This cover closes the battery box in a toy's belly; 100,000 are needed a year. The rebate is 61.2 × 24.2 mm and 1.4 mm deep, with corners of 4.8 mm radius at the rear and 0.8 mm at the front. Heights count inward from the outer face. Two AAA cells, 10.5 mm across, lie lengthwise behind it, 10.7 mm apart, with their axes at 6.8 mm and 44.6 mm of clear length and 21.6 mm of clear width.

At the middle of the front end the box has a ledge, 5 mm wide, 1.7 mm long and 1.3 mm high, with space over it and behind it, 5 mm wide and up to a height of 3.1 mm, as far back as the cells. On the centre line, 3.9 mm from the rear end, is a boss at 3.7 mm for a 2.3 mm tapping screw, which has a 4.4 mm head, a 1.5 mm neck and a clip 0.4 mm thick. Around the boss the box is hollow for 7.9 mm from the rear end. Children must not open the cover without a tool, the screw must stay with it, and the cells must not burst it open in a 0.85 m drop.

One screw and one hook are enough for a cover this small. The hook, 4.6 mm wide and 1.5 mm thick, reaches over the ledge at the front; a notch in the plate lets the ledge through. The screw closes the rear.

The hook is 4.9 mm long, so that it stands on 3.2 mm of plate behind the notch. If the two cells, 23 g together, are stopped within 2 mm, they push with 0.023 × 9.81 × 0.85 / 0.002 = 96 N. About half of that pulls on the hook. One 2.9 mm long would stand on only 1.2 mm of plate and see some 80 MPa at its foot, where ABS yields at about 40 MPa. This foot sees about 20 MPa, and the hook's arm over the notch about 26 MPa.

The ribs end 0.5 mm behind the hook. There the plate alone would have to bear 48 N × 4.65 mm = 223 N mm, which is 57 MPa over the 12 mm of its width that help. So a tie, 3 mm wide and as high as the hook, runs between the cells and joins the hook to the middle rib; with it, this place sees 38 MPa at most. Plate and hook are 2.9 mm thick together, which may leave a shallow sink mark on the outside.

The ABS plate is 1.4 mm thick and flush, with a gap of 0.15 mm around most of its edge, so a fingernail finds little to grip. The screw therefore has to lift the door. Its head sits in a 4.7 mm well, 2.1 mm deep, over a floor of 1.2 mm. The clip on the neck behind that floor keeps the screw in the door and pushes the door up as the screw is undone.

A flat plate would bend when the cells strike it. Three ribs, 44 mm long and 1.1 mm thick, use the spaces that round cells leave: one 3.1 mm high between them and two 2.1 mm high beside them.

The gate is in a notch 0.5 mm deep at the rear edge, so its scar can't jam the door.

CAD program (CadQuery, mm):

```python
"""Battery door. It has no edge to grip: undoing the screw lifts it, by the clip on the screw's neck."""

import math
import cadquery as cq

WELL = 4.7
THROUGH = 2.5
GATE_SINK = 0.5
BAY_LENGTH = 48.9
BAY_WALL = 1.2
RIM_BACK, RIM_FRONT, RIM_HALF, RIM_CORNERS = -34.8, 28.8, 13.3, (6, 2)
DOOR = 1.4
DOOR_SCREW = -29.7
DOOR_SEAT = 2.1
DOOR_CUP = 3.3
HOOK, HOOK_WIDTH, DOOR_INSET = 1.5, 4.6, BAY_WALL + 0.15
DOOR_GATE = (RIM_BACK + DOOR_INSET, RIM_HALF / 3)
DOOR_RIBS = [(0, 3.1), (-10.15, 2.1), (10.15, 2.1)]  # between and beside the cells: y, height
STRIP = 0.3
CONTACT_FACE = BAY_LENGTH / 2 - 0.05 - STRIP
PIP = 1.35
SHOULDER_AT = CONTACT_FACE - PIP - 0.45
UP = (True, True, False)

hook = RIM_FRONT - BAY_WALL - 0.2
door = (
    cq.Workplane(origin=((RIM_BACK + RIM_FRONT) / 2, 0, 0))
    .rect(RIM_FRONT - RIM_BACK - 2 * DOOR_INSET, 2 * (RIM_HALF - DOOR_INSET))
    .extrude(DOOR)
    .edges("|Z and <X").fillet(RIM_CORNERS[0] - DOOR_INSET)
    .edges("|Z and >X").fillet(RIM_CORNERS[1] - DOOR_INSET)
)
door = door.cut(cq.Workplane(origin=(*DOOR_GATE, 0)).box(2 * GATE_SINK, 3, DOOR, centered=UP))
door = door.cut(cq.Workplane(origin=(hook, 0, 0)).box(3.4, HOOK_WIDTH + 0.8, DOOR, centered=UP))
door = door.union(cq.Workplane(origin=(hook - 2.45, 0, DOOR)).box(4.9, HOOK_WIDTH, HOOK, centered=UP))
# ties the hook to the middle rib, between the cells
door = door.union(cq.Workplane(origin=(hook - 6.4, 0, DOOR)).box(4, 3, HOOK, centered=UP))
for y, height in DOOR_RIBS:
    door = door.union(
        cq.Workplane(origin=(0, y, DOOR)).rect(2 * SHOULDER_AT - 0.6, 1.1).extrude(height, taper=0.5)
    )

cup = cq.Workplane(origin=(DOOR_SCREW, 0, DOOR)).circle((WELL + 2.3) / 2).extrude(DOOR_CUP - DOOR, taper=2)
well = (
    cq.Workplane(origin=(DOOR_SCREW, 0, 0))
    .circle(WELL / 2 + DOOR_SEAT * math.tan(math.radians(2)))
    .extrude(DOOR_SEAT, taper=2)
)
through = cq.Workplane(origin=(DOOR_SCREW, 0, 0)).circle(THROUGH / 2).extrude(DOOR_CUP)
door = door.union(cup).cut(well).cut(through)

result = door
```
